A sliding shield at the front of a plug-in electrical box needs a visible cover that also guides it. Depths count forward from the steel plate behind, heights from the lid's face, widths from the middle.

- Shield: 159 wide, between depths 1.5 and 3.5; it slides down 20.5 and must be stopped at both ends.
- Its slots at rest: 9 wide at ±45, heights 81.7 to 110.8; 3 wide at ±30, heights 83.5 to 114.
- Its central fork, 34 wide with a 13 gap, reaches down to 54.5 at rest and 34 when pushed in.
- Two 5 mm coil springs at ±36, depth 2.65, stand on this part at height 50 and push with up to 7 N each.
- M5 nuts behind the plate at (±45, 86) and (0, 57.5).
- Room: 185 wide, heights 44 to 96, depth 10, less the rivet heads on the plate, 8 across and 1.4 high, at (±92, 92) and (0, 42).
- Knocks in handling; flame-retardant.

Guides, stops, spring seats and a clean face in one piece call for a moulding. PC-ABS V0 takes knocks and meets the flame requirement.

The face is 174 x 45 and 2.2 thick. Side walls and floor run back 5.3 to the steel plate; the top is open for the shield. Three hollow bosses reach the plate too, so the M5 screws clamp through them and do not bow the face.

The two upper bosses, 8.6 across, run in the 9 mm slots and stop the shield at both ends of its 20.5 travel. The lower one, 10 across, sits in the fork, and keys 2.4 wide run in the narrow slots. The floor has a 40 mm gap, because the pushed-in fork reaches 14 below it. Low ribs cradle the springs and stand 0.2 off the shield.

CAD program (FreeCAD, mm):

```python
"""Cover plate. y runs rearward, with the steel plate's front face at y = -2.5; z is the height from the lid's face."""

import math

import FreeCAD as App
import Part
from FreeCAD import Vector

PLATE = 2.5
M5_HOLE = 5.5
COVER_W, COVER_Z0, COVER_Z1, COVER_Y, COVER_WALL, COVER_FLOOR = 174, 48, 93, -10, 2.2, 2
BOSS_X, BOSS_Z, BOSS_D, LOW_BOSS_Z, SPOT = 45, 86, 8.6, 57.5, 0.8
COVER_SCREWS = [(-BOSS_X, BOSS_Z), (0, LOW_BOSS_Z), (BOSS_X, BOSS_Z)]
KEY_X = 30
SHIELD_Y = -4
SHIELD_T = 2
FORK_W = 34
SPRING_X = 36
SPRING_D = 5
SPRING_Z = COVER_Z0 + COVER_FLOOR
DRAFT = 0.6
THIN_ROUND = 1
BACK = Vector(0, 1, 0)


def edges_at(part, y):
    """The edges whose middles lie at one place along the y axis."""
    return [e for e in part.Edges if abs(e.CenterOfMass.y - y) < 0.01]


def roots(part, y):
    """Those of them that are inside corners."""
    return [e for e in edges_at(part, y)
            if abs(e.CenterOfMass.x) < COVER_W / 2 - COVER_WALL + 0.01
            and COVER_Z0 + 0.5 < e.CenterOfMass.z < COVER_Z1 - 0.5]


def wall_profile(side, y, inset):
    """Outline of the wall and floor on one side (-1 or 1), drawn in by inset."""
    def point(x, z):
        return Vector(side * x, y, z)

    end = FORK_W / 2 + 3 + inset
    inner = COVER_W / 2 - COVER_WALL + inset
    outer = COVER_W / 2 - inset
    bottom, floor, top = COVER_Z0 + inset, SPRING_Z - inset, COVER_Z1 - inset
    low_r, top_r = 2.5 - inset, 1 - inset
    k = 1 - math.sqrt(0.5)
    curves = [
        Part.LineSegment(point(end, bottom), point(outer - low_r, bottom)),
        Part.Arc(point(outer - low_r, bottom),
                 point(outer - k * low_r, bottom + k * low_r),
                 point(outer, bottom + low_r)),
        Part.LineSegment(point(outer, bottom + low_r), point(outer, top - top_r)),
        Part.Arc(point(outer, top - top_r),
                 point(outer - k * top_r, top - k * top_r),
                 point(outer - top_r, top)),
        Part.LineSegment(point(outer - top_r, top), point(inner, top)),
        Part.LineSegment(point(inner, top), point(inner, floor)),
        Part.LineSegment(point(inner, floor), point(end, floor)),
        Part.LineSegment(point(end, floor), point(end, bottom)),
    ]
    return Part.Wire([c.toShape() for c in curves])


def key_profile(x, y, inset):
    """Outline of a key, drawn in by inset."""
    w, h, z = 1.2 - inset, 4 - inset, COVER_Z1 - 5
    return Part.makePolygon([
        Vector(x - w, y, z - h),
        Vector(x + w, y, z - h),
        Vector(x + w, y, z + h),
        Vector(x - w, y, z + h),
        Vector(x - w, y, z - h),
    ])


inside, height = COVER_Y + COVER_WALL, COVER_Z1 - COVER_Z0
depth = -PLATE - inside
slope = math.tan(math.radians(DRAFT))

cover = Part.makeBox(COVER_W, COVER_WALL, height, Vector(-COVER_W / 2, COVER_Y, COVER_Z0))
for z, r in ((COVER_Z0, 2.5), (COVER_Z1, 1)):
    corners = [e for e in edges_at(cover, COVER_Y + COVER_WALL / 2)
               if abs(e.CenterOfMass.z - z) < 0.01]
    cover = cover.makeFillet(r, corners)
cover = cover.makeFillet(0.5, edges_at(cover, COVER_Y))

# walls, open at the top for the shield, with a gap in the floor for the shield's fork
walls = [
    Part.makeLoft([wall_profile(side, inside, 0),
                   wall_profile(side, -PLATE, depth * slope)], True)
    for side in (-1, 1)
]
cover = cover.fuse(walls)

# bosses that carry the screws and guide the shield
bosses = [
    Part.makeCone(d / 2, d / 2 - 0.08, depth, Vector(x, inside, z), BACK)
    for (x, z), d in zip(COVER_SCREWS, (BOSS_D, 10, BOSS_D))
]
cover = cover.fuse(bosses)
cover = cover.makeFillet(THIN_ROUND, roots(cover, inside))

# keys in the shield's narrow slots
keys = [
    Part.makeLoft([key_profile(x, inside, 0),
                   key_profile(x, SHIELD_Y, (SHIELD_Y - inside) * slope)], True)
    for x in (-KEY_X, KEY_X)
]

# ribs that guide the springs and bear on the shield
rib_gap = SPRING_D / 2 + 0.5
ribs = [
    Part.makeBox(1.2, SHIELD_Y - SHIELD_T - 0.2 - inside, 36,
                 Vector(side * x - 0.6, inside, SPRING_Z + 4))
    for side in (-1, 1)
    for x in (SPRING_X - rib_gap, SPRING_X + rib_gap, 70)
]
cover = cover.fuse(keys + ribs)

cuts = [
    Part.makeBox(19.6, COVER_WALL + THIN_ROUND, 1.4, Vector(x - 9.8, COVER_Y, SPRING_Z))
    for x in (-34.3, 34.3)
]
for x, z in COVER_SCREWS:
    cuts.append(Part.makeCylinder(5.6, SPOT, Vector(x, COVER_Y, z), BACK))
    cuts.append(Part.makeCylinder(M5_HOLE / 2, COVER_WALL, Vector(x, COVER_Y, z), BACK))
    cuts.append(Part.makeCone(M5_HOLE / 2, M5_HOLE / 2 + 0.08, depth, Vector(x, inside, z), BACK))
for tool in cuts:
    cover = cover.cut(tool)

result = cover
Part.show(result)
```
